- Annual need: 100,000.
- The piece joins two stages of a servo's gearing. A plastic wheel drives it, and it drives a steel one.
- It turns on a fixed, hardened 1.17 mm pin, between a boss at 0 (the datum) and a cover at 4.7 mm.
- The plastic wheel's hub, 6.2 mm outside, must be fixed on the lowest 2.1 mm and carry 46 mN m. The boss, 3.5 mm across, stands under it too.
- Steel wheel: 39 teeth, module 0.3, 20°, shift −0.4, at 7.5 mm centres, from 2.5 to 4.5 mm. Ratio 3.55:1.
- Tooth load 28 N at stall. About 900 rpm, greased.

28 N on module 0.3 teeth is work for metal. I estimate 150 MPa at the root, and hard-drawn phosphor bronze bears about 430. It also makes a good bearing on the steel pin, so it needs no bush.

The ratio calls for 11 teeth, 4.1 mm over the tips. They are hobbed along the whole 4.5 mm, which is the simplest cut. Over the lowest 2.1 mm they are then turned down to 3.6 mm. What is left of them is a ready-made spline for the plastic wheel, and the full teeth above are its shoulder. The wheel is shut in between that shoulder and the boss, so the press fit only has to centre it.

The 1.2 mm bore leaves 0.03 mm on the pin and 0.8 mm of metal under the teeth. End play is 0.2 mm.

The model, in build123d:

```python
"""Second pinion."""

import math
from collections import namedtuple
from build123d import *

Teeth = namedtuple("Teeth", "module count pressure shift addendum thinning")  # the last three in modules; thinning gives the backlash
PINION_2 = Teeth(0.3, 11, 20, 0.4, 1.0, 0.06)
PASSING = 0.4
WHEEL_3_Z = 26.9
GEARS_TOP = 28.9
DRUM_TOP = WHEEL_3_Z - PASSING
HOOD_BOSS_Z = 24.4
END_BORE = 1.2
BORE_LEAD = 0.1
Pinion = namedtuple("Pinion", "teeth length bore seat_d seat_l")
SECOND_PINION = Pinion(PINION_2, GEARS_TOP - HOOD_BOSS_Z, END_BORE, 3.6, DRUM_TOP - HOOD_BOSS_Z)
SEAT_LEAD = 0.15
UP = (Align.CENTER, Align.CENTER, Align.MIN)


def polar(radius, angle):
    return radius * math.cos(math.radians(angle)), radius * math.sin(math.radians(angle))


def tip_radius(teeth):
    return teeth.module * (teeth.count / 2 + teeth.shift + teeth.addendum)


def root_radius(teeth):
    return teeth.module * (teeth.count / 2 + teeth.shift - 1.25)


def gear_outline(plane, teeth):
    """Involute teeth, radial under the base circle, with round roots; one tooth points along +X."""
    count, pressure = teeth.count, math.radians(teeth.pressure)
    base, root, tip = teeth.module * count / 2 * math.cos(pressure), root_radius(teeth), tip_radius(teeth)
    foot = root + 0.3 * teeth.module
    start = max(base, foot)
    thickness = math.pi / 2 + 2 * teeth.shift * math.tan(pressure) - teeth.thinning
    involute = lambda angle: math.tan(angle) - angle
    half = lambda r: math.degrees(thickness / count + involute(pressure) - involute(math.acos(base / r)))
    radii = [start + (tip - start) * f for f in (0, 0.1, 0.3, 0.6, 1)]
    step = 360 / count
    with BuildSketch(plane) as outline:
        with BuildLine():
            for k in range(count):
                at = k * step
                for side in (-1, 1):
                    Spline([polar(r, at + side * half(r)) for r in radii])
                    if start > foot:
                        Line(polar(foot, at + side * half(start)), polar(start, at + side * half(start)))
                ThreePointArc(polar(tip, at - half(tip)), polar(tip, at), polar(tip, at + half(tip)))
                ThreePointArc(polar(foot, at + half(start)), polar(root, at + step / 2), polar(foot, at + step - half(start)))
        make_face()
    return outline.sketch


def rim(part, z, radius=None):
    """The round edges at one height, or those of one radius there."""
    edges = part.edges().filter_by(GeomType.CIRCLE).filter_by_position(Axis.Z, z - 1e-3, z + 1e-3)
    return edges if radius is None else edges.filter_by(lambda edge: abs(edge.radius - radius) < 0.012)


pinion = SECOND_PINION

seat_r, outside = pinion.seat_d / 2, tip_radius(pinion.teeth) + 0.1
with BuildPart() as part:
    extrude(gear_outline(Plane.XY, pinion.teeth), pinion.length)
    with BuildSketch(Plane.XZ):
        Polygon((seat_r - SEAT_LEAD, 0), (outside, 0), (outside, pinion.seat_l), (seat_r, pinion.seat_l), (seat_r, SEAT_LEAD), align=None)
    revolve(axis=Axis.Z, mode=Mode.SUBTRACT)
    Cylinder(pinion.bore / 2, pinion.length, align=UP, mode=Mode.SUBTRACT)
    chamfer(rim(part, 0, pinion.bore / 2), BORE_LEAD)

result = part.part
```
